One bar in the slatted seat of a folding garden chair sits exactly on the seat's rear hinge line. A straight 8 mm steel rod must pass from side to side along the bar's own axis; it runs in 8.2 mm holes in the two side rails, which carry it. The rails are 38 mm poles with axes 424 mm apart, and each takes the bar's end in a 24 mm socket that stops at the rail's axis. The bar also serves as a seat slat, with about 220 N of a sitter's weight spread along it. The chair stays out in the rain, and 2,000 bars are needed each year.

The rod decides this piece. A cross pin through the end joint would block it, so the bar is held by glue alone, and the rod then keeps it in line.

It is a length of solid bamboo whose pith is cleared to a 9 mm bore. That leaves the 8 mm rod 0.5 mm all round, so the rod bears in the rails' closer holes and not on a long bore that may wander. The wall is still 7.4 mm.

Outside, the bar is skimmed to 23.9 mm, which leaves 0.1 mm for glue in the socket, and cut to 424 mm to reach both socket floors. Bending is light: 220 N over the 386 mm between rails gives 10.6 Nm, about 8 MPa, since a bore on the axis takes away only 2% of the stiffness.

The model, in FreeCAD:

```python
"""Pivot rung."""

import FreeCAD as App
import Part
from FreeCAD import Vector

SOCKET_D = 24
GLUE = 0.1
RUNG_D = SOCKET_D - GLUE
POLE_X = 212
EDGE = 1.5
NODE_WIDTH, NODE_RISE = 14, 1.2
SEAT_RUNG_NODES = (-135, 25)
RUNG_BORE = 9


def cane(d, ends, nodes):
    r, (low, high) = d / 2, ends
    foot, top = Vector(0, 0, low), Vector(0, 0, high)
    foot_edge, top_edge = Vector(r - EDGE, 0, low), Vector(r - EDGE, 0, high)
    last = Vector(r, 0, low + EDGE)
    profile = [Part.LineSegment(foot, foot_edge), Part.LineSegment(foot_edge, last)]
    for z in nodes:
        start = Vector(r, 0, z - NODE_WIDTH / 2)
        end = Vector(r, 0, z + NODE_WIDTH / 2)
        profile.append(Part.LineSegment(last, start))
        profile.append(Part.Arc(start, Vector(r + NODE_RISE, 0, z), end))
        last = end
    shoulder = Vector(r, 0, high - EDGE)
    profile += [
        Part.LineSegment(last, shoulder),
        Part.LineSegment(shoulder, top_edge),
        Part.LineSegment(top_edge, top),
        Part.LineSegment(top, foot),
    ]
    face = Part.Face(Part.Wire([curve.toShape() for curve in profile]))
    return face.revolve(Vector(0, 0, 0), Vector(0, 0, 1), 360)


bore = Part.makeCylinder(RUNG_BORE / 2, 2 * POLE_X, Vector(0, 0, -POLE_X))
rung = cane(RUNG_D, (-POLE_X, POLE_X), SEAT_RUNG_NODES).cut(bore)

result = rung
Part.show(result)
```
